A paddle in a wok stirrer must turn 2.25 times within its gear case for each turn of the case, driven by rolling round a fixed spur gear of 36 teeth, module 1.5. The paddle's shaft leans 30 degrees, sideways to the radius, its upper end clockwise round the fixed gear as seen from above. Along this shaft from the gear's middle, a 17 x 35 x 10 bearing sits from -32 to -22 mm, a 10 x 26 x 8 bearing from 34 to 42 mm, and a 17 mm lip seal from -42 to -35 mm. Below the seal, a removable tool with a 16 mm socket, reaching down to -85 mm, is held by a 6 mm cross pin at -75 mm. A jammed paddle pushes sideways with 470 N at -175 mm. The gears run in grease; 300 shafts are needed a year.

The ratio sets the teeth: 36 / 2.25 = 16. Because the shaft leans 30 degrees against a spur gear, the teeth need a 30 degree helix to line up with it. Such a pair touches at a point, so I choose stainless 420, which can be hardened.

Gear and shaft are one piece, 125 mm long, turned, hobbed, hardened and ground. The teeth are 12 mm wide. The necks beside them lie below the tooth roots, so the hob can run out.

In a jam the bearings see about 1.5 and 1.1 kN. The paddle's push bends the 13 mm neck above the gear most, with about 34 N m or 160 MPa, which hardened 420 takes easily. The lower end is 15.98 mm for a sliding fit in the socket, with a 6.1 mm cross hole.

CAD program (build123d, mm):

```python
"""Fast planet."""

import math
from build123d import *

PX = (1, 0, 0)
PY = (0, 1, 0)
PZ = (0, 0, 1)
CUT = Mode.SUBTRACT
MODULE = 1.5
PLANET_TEETH = (18, 16)
PLANET_LEAN = 30
BACKLASH = 0.15
PLANET_FACE = 12
B6000 = (10, 26, 8)
B6003 = (17, 35, 10)
UPPER_SEAT, LOWER_SEAT, FACET, TOOL_PIN, PLANET_END = 34, -32, -42, -75, -83  # along the planet's axis
STEM_D, SOCKET_D = 16, 24


def spot(axis, uv, level):
    """A point from its level along an axis and its two other coordinates, in the order x, y, z."""
    return {"X": (level, *uv), "Y": (uv[0], level, uv[1]), "Z": (*uv, level)}[axis]


def at(point, way=PZ, clock=None):
    """The place whose z runs along way, and whose x along clock."""
    return Location(Plane(point, x_dir=clock or (PY if abs(way[0]) > 0.999 else Vector(PX) - Vector(way) * Vector(way).X), z_dir=way))


def row(way, spots, level):
    """Places on a face that looks along way."""
    return [at(spot("XYZ"[[abs(c) for c in way].index(1)], uv, level), way) for uv in spots]


def polar(radius, angle):
    return (radius * math.cos(math.radians(angle)), radius * math.sin(math.radians(angle)))


def outline(corners):
    """A sketch through corners (u, v), or (u, v, radius) where they are rounded."""
    with BuildSketch() as sketch:
        Polygon(*[corner[:2] for corner in corners], align=None)
        for u, v, *radius in corners:
            if radius:
                fillet(sketch.vertices().sort_by_distance((u, v, 0))[0], radius[0])
    return sketch.sketch


def span(size, middle=0):
    return (middle - size / 2, middle + size / 2)


def turned(profile, mode=Mode.ADD, place=Location(), arc=360):
    """Revolves a sketch, or corners (radius, z), about z."""
    section = outline(profile) if isinstance(profile, list) else profile
    revolve(section.moved(place * Plane.XZ.location), Axis(place), arc, mode=mode)


def rods(axis, levels, spots, diameter, mode=Mode.ADD):
    low, high = sorted(levels)
    with Locations(*row(spot(axis, (0, 0), 1), spots, (low + high) / 2)):
        Cylinder(diameter / 2, high - low, mode=mode)


def holes(axis, levels, spots, diameter):
    rods(axis, levels, spots, diameter, CUT)


def involute(teeth, helix=0):
    """The transverse section of a gear, with a tooth on +x."""
    lean = math.cos(math.radians(helix))
    pitch, pressure = MODULE * teeth / lean / 2, math.atan(math.tan(math.radians(20)) / lean)
    base, root, tip = pitch * math.cos(pressure), pitch - 1.25 * MODULE, pitch + MODULE

    def half(radius):
        roll = math.acos(min(base / radius, 1))
        return math.degrees((math.pi * MODULE / lean - BACKLASH) / (4 * pitch) + math.tan(pressure) - pressure - math.tan(roll) + roll)

    radii = [root + (tip - root) * k / 5 for k in range(6)]
    with BuildSketch() as sketch:
        with BuildLine():
            for k in range(teeth):
                a = 360 * k / teeth
                Spline(*[polar(r, a - half(r)) for r in radii])
                ThreePointArc(polar(tip, a - half(tip)), polar(tip, a), polar(tip, a + half(tip)))
                Spline(*[polar(r, a + half(r)) for r in radii[::-1]])
                ThreePointArc(polar(root, a + half(root)), polar(root, a + 180 / teeth), polar(root, a + 360 / teeth - half(root)))
        make_face()
    return sketch.sketch


UPPER_END = UPPER_SEAT + B6000[2]
JOURNALS = [(bore + 0.01) / 2 for bore, *_ in (B6000, B6003)]  # m5


def planet_shaft(teeth):
    """Corners of a planet before its teeth are cut."""
    tip, half, end = MODULE * (teeth / math.cos(math.radians(PLANET_LEAN)) + 2) / 2, PLANET_FACE / 2, STEM_D / 2 - 0.01
    (upper, lower), shoulder = JOURNALS, LOWER_SEAT + B6003[2]
    return [(0, PLANET_END), (end - 1, PLANET_END), (end, PLANET_END + 1), (end, FACET - 2.5), (lower, FACET - 1), (lower, shoulder), (10.5, shoulder), (10.5, -half),
            (tip, -half), (tip, half), (6.5, half), (6.5, UPPER_SEAT), (upper, UPPER_SEAT), (upper, UPPER_END - 0.5), (upper - 0.5, UPPER_END), (0, UPPER_END)]


teeth = PLANET_TEETH[1]

twist = -math.degrees(PLANET_FACE * math.sin(math.radians(PLANET_LEAN)) / (MODULE * teeth / 2))  # left-handed, so that the shaft leans against a spur sun
section = involute(teeth, PLANET_LEAN).face().moved(Pos(0, 0, -PLANET_FACE / 2) * Rot(0, 0, -twist / 2))
with BuildPart() as gear:
    turned([*planet_shaft(teeth)[:8], *planet_shaft(teeth)[10:]])
    add(Solid.extrude_linear_with_rotation(section, (0, 0, -PLANET_FACE / 2), (0, 0, PLANET_FACE), twist))
    holes("Y", span(SOCKET_D), [(0, TOOL_PIN)], 6.1)

result = gear.part
```
